Our scrubbing robot sucks dirty water into this tank, so it works under 12 kPa of vacuum and must hold 28 L below its level switch. Heights are from the shelf's top, x from the centreline, y from the clean tank's rear face.

Room: 418 mm wide, 230 mm deep, with the roof's underside at 497. It rests on two 3 mm rails at x = ±172: the one at -172 is 14.5 mm high, the one at 172 is 4.7 mm. Openings in the rear face: 38 mm at x = -112 and 0, height 431; 16 mm for the switch at x = 70, height 381; 12 mm at x = -160, height 87. A 38 mm drain hose leaves to the rear at x = 112, near the bottom, where the way behind is free; it fits on a 38 mm spigot, whose 44 mm socket is fused on the tank. Staff rinse it daily through the top, by hand, and it should run empty by itself. A separate cap seals on a flat rim round the mouth. 200 a year.

A hollow, seamless tank in small numbers suits rotation moulding in HDPE. At 410 × 218 mm outside, it holds about 28.3 L below the switch.

The vacuum decides the shape. Each wide face is about 410 × 479 mm and takes some 2.4 kN, too much for a flat plastic wall. Two hollow ties, 60 mm across and narrowing to 48 mm, run through the tank and join the faces. An 8 mm deep rib crosses between them. The wall is 6 mm, with 22 mm corner radii.

The mouth is 300 × 120 mm, wide enough for a hand and a hose, within a 15 mm rim. The floor falls 2.5° from both sides to a channel at x = 112. That channel runs straight out as a 44 mm stub, whose bore lies 1 mm above the channel's floor, so only a shallow film stays behind. The stub is moulded closed and its end is cut off; mouth and ports are routed.

The model, in CadQuery:

```python
"""Recovery tank, placed as in the robot, whose nose points to -y: the shelf's top is at z = 503, and the clean tank's rear face at y = -43."""

import math
import cadquery as cq


def tan(angle):
    return math.tan(math.radians(angle))


HOSE_BORE = 38
TANK_X = 205
TANK_TOP = 985
NECK_TOP = 992
NECK_R = 8
RECOVERY_Y = (-38, 180)
RIB_R = 40
RECOVERY_WALL, RECOVERY_R, RECOVERY_NECK_Y = 6, 22, sum(RECOVERY_Y) / 2
TIE_ZS, TIE_D, TIE_WAIST, TIE_BLEND, WAIST_RIB_DEPTH = (660, 800), 60, 48, 12, 8
DRAIN_X, VALLEY_Z, VALLEY_HALF, FLOOR_FALL = 112, 506, 20, 2.5  # its floor falls from both sides to a channel, which runs out as the drain's stub
VALLEY_R = 100
STUB_D, STUB_L, STUB_ROOT, STUB_WASTE = 44, 26, 6, 8  # the stub is moulded shut, and its end is cut off
DRAIN_Z = VALLEY_Z + STUB_D / 2 + 1
RECOVERY_NECK = (330, 150, 34)  # width, depth, corner radius
NECK_RIM = 15
PORT_Z = 934
SUCTION_X = -112
BIG_PORTS = [(SUCTION_X, PORT_Z), (0, PORT_Z)]
RECOVERY_BARB = (-160, 590)
BARB_D = 12
RECOVERY_LEVEL = (70, 884)
LEVEL_D = 16


def rod(d, start, end):
    """A cylinder between two points."""
    way = cq.Vector(*end) - cq.Vector(*start)
    return cq.Solid.makeCylinder(d / 2, way.Length, cq.Vector(*start), way)


def neck_outline(by):
    """The neck's outline with every edge moved outward."""
    width, depth, r = RECOVERY_NECK
    return cq.Sketch().rect(width + 2 * by, depth + 2 * by).vertices().fillet(r + by)


def neck_on(wall):
    rim = -wall * tan(22.5)
    return (
        cq.Workplane("XY", origin=(0, RECOVERY_NECK_Y, NECK_TOP - wall - 10))
        .placeSketch(neck_outline(rim + 10), neck_outline(rim).moved(cq.Location(cq.Vector(0, 0, 10))))
        .loft(ruled=True)
    )


def tank_section(wall):
    """The tank seen from the front, with its sloping floor."""
    x, top = TANK_X - wall, TANK_TOP - wall
    half = VALLEY_HALF - wall * tan(FLOOR_FALL / 2)
    valley = VALLEY_Z + wall

    def floor_at(u):
        return valley + (abs(u - DRAIN_X) - half) * tan(FLOOR_FALL)

    points = [(-x, floor_at(-x)), (DRAIN_X - half, valley), (DRAIN_X + half, valley), (x, floor_at(x)), (x, top), (-x, top)]
    return cq.Sketch().polygon(points + points[:1]).vertices("<Y").fillet(VALLEY_R - wall)


def tie(z, wall):
    """The hole through the recovery tank that two tapered cores leave where they meet."""
    half, r = RECOVERY_Y[1] - RECOVERY_NECK_Y - wall, TIE_D / 2 + wall
    end = [(r, half), (r + TIE_BLEND + 4, half), (r + TIE_BLEND + 4, half + 4), (0, half + 4)]
    points = [(u, -v) for u, v in end[::-1]] + [(TIE_WAIST / 2 + wall, 0), *end]
    section = cq.Sketch().polygon(points + points[:1]).vertices(">>X[-2]").fillet(TIE_BLEND - wall)
    return (
        cq.Workplane("XY", origin=(0, RECOVERY_NECK_Y, z))
        .placeSketch(section)
        .revolve(360, (0, 0, 0), (0, 1, 0))
    )


def recovery_form(wall=0):
    """A tank with a sloping floor, a drain stub, ties, a rib between them and a neck; with wall, the room inside it."""
    rear, top = RECOVERY_Y[1] - wall, TANK_TOP - wall
    form = (
        cq.Workplane("XZ", origin=(0, rear, 0))
        .placeSketch(tank_section(wall))
        .extrude(RECOVERY_Y[1] - RECOVERY_Y[0] - 2 * wall)
        .edges("<Y or >Y or <X or >X")
        .fillet(RECOVERY_R - wall)
    )

    # the drain's stub, blended into the rear face
    reach = STUB_D / 2 - wall + 0.5
    stub_root = cq.selectors.BoxSelector(
        (DRAIN_X - reach, RECOVERY_Y[1] - 40, DRAIN_Z - reach),
        (DRAIN_X + reach, rear + 0.5, DRAIN_Z + reach),
        boundingbox=True,
    )
    form = (
        form.union(rod(STUB_D - 2 * wall, (DRAIN_X, RECOVERY_Y[1] - 40, DRAIN_Z), (DRAIN_X, RECOVERY_Y[1] + STUB_L + STUB_WASTE - wall, DRAIN_Z)))
        .edges(stub_root)
        .fillet(STUB_ROOT + wall)
    )

    for y in (RECOVERY_Y[0] - RIB_R + WAIST_RIB_DEPTH, RECOVERY_Y[1] + RIB_R - WAIST_RIB_DEPTH):
        form = form.cut(rod(2 * (RIB_R + wall), (-250, y, sum(TIE_ZS) / 2), (250, y, sum(TIE_ZS) / 2)))
    for z in TIE_ZS:
        form = form.cut(tie(z, wall))

    # the neck, blended into the flat of the top
    inset = RECOVERY_R + 1
    neck_root = cq.selectors.BoxSelector(
        (-TANK_X + inset, RECOVERY_Y[0] + inset, top - 1),
        (TANK_X - inset, RECOVERY_Y[1] - inset, top + 1),
    )
    return (
        form.union(neck_on(wall))
        .edges(neck_root)
        .fillet(NECK_R + wall)
        .faces(">Z")
        .edges()
        .fillet(NECK_R - wall)
    )


def recovery_ports():
    return [(*spot, HOSE_BORE) for spot in BIG_PORTS] + [(*RECOVERY_BARB, BARB_D), (*RECOVERY_LEVEL, LEVEL_D)]


def make_recovery_tank():
    mouth = (
        cq.Workplane("XY", origin=(0, RECOVERY_NECK_Y, NECK_TOP - 8))
        .placeSketch(neck_outline(-NECK_RIM))
        .extrude(10)
    )
    tank = recovery_form().cut(recovery_form(RECOVERY_WALL)).cut(mouth)
    ports = [(RECOVERY_Y[1], *port) for port in recovery_ports()] + [(RECOVERY_Y[1] + STUB_L + STUB_WASTE, DRAIN_X, DRAIN_Z, STUB_D + 2)]
    for face, x, z, d in ports:
        tank = tank.cut(rod(d, (x, face - 8, z), (x, face + 8, z)))
    return tank


result = make_recovery_tank()
```
